- Guides one side of a ballast drawer in a blimp's gondola, and stiffens the thin floor under it.
- Stands on the floor, which is 2 mm thick and 112 mm wide.
- Lies between two bulkheads 111.5 mm apart. Each is 3 mm thick and has a notch at the floor, 3.2 mm wide and 4.1 mm high. The aft bulkhead's notch is open toward the drawer, which passes there through an opening 64.6 mm wide.
- The drawer is 64 mm wide and 23 mm high, and weighs up to 1.2 kg full. The runner's inner face stands 32.3 mm from the drawer's centre line.
- The drawer's latch sticks out over the runner, and must slide past. Its underside is 7 mm above the floor at the drawer's side, and rises 2 mm for each millimetre outward.
- Two per craft, one craft a year. Dry indoor use.

A strip on edge does both jobs. It is cut by laser from 3 mm plywood, which fits the notches with 0.2 mm of play.

The strip is 7 mm high, the most that the drawer's latch allows when the drawer rubs along the runner. With the drawer in the middle, the latch's slope passes 0.8 mm above the runner's edge. That height matters for the floor: one runner has 3 × 7³ / 12 = 86 mm⁴, and the whole 2 mm floor has 75 mm⁴. Two runners would more than triple the floor's stiffness along the drawer even if they only bent beside it. They must be glued to the floor along their whole length, or it sags away from them under the drawer. Glued, they bend with it as one section: 75 + 2 × 86 + 224 × 42 / 266 × 4.5² = 963 mm⁴, nearly 13 times the floor's own.

The middle is 111.5 mm long and fits between the bulkheads. At both ends the lowest 4 mm run on for another 3 mm, through the notches and flush with the far faces. These ends place the runner, but the aft notch has only an outer side to stop it. Press both ends outward against their notches while the glue sets: the drawer then keeps 0.4 mm of play a side without measuring.

The model, in CadQuery:

```python
"""Runner. Guides the ballast drawer, and stiffens the floor under it.
Drawn lying on its side: x runs along the drawer's travel, y up from the floor, z through the plywood."""

import cadquery as cq

PLY = 3
BULKHEAD_X = [-14.5, 100]
RUNNER_H = 7
RUNNER_TAB = 4
BAY_FROM, BAY_TO = BULKHEAD_X[0] + PLY, BULKHEAD_X[1]  # between the bulkheads

runner = (
    cq.Workplane("XY")
    .box(BAY_TO - BAY_FROM, RUNNER_H, PLY, centered=(True, False, False))
    .union(
        cq.Workplane("XY").box(
            BAY_TO - BAY_FROM + 2 * PLY, RUNNER_TAB, PLY, centered=(True, False, False)
        )
    )
)

result = runner
```
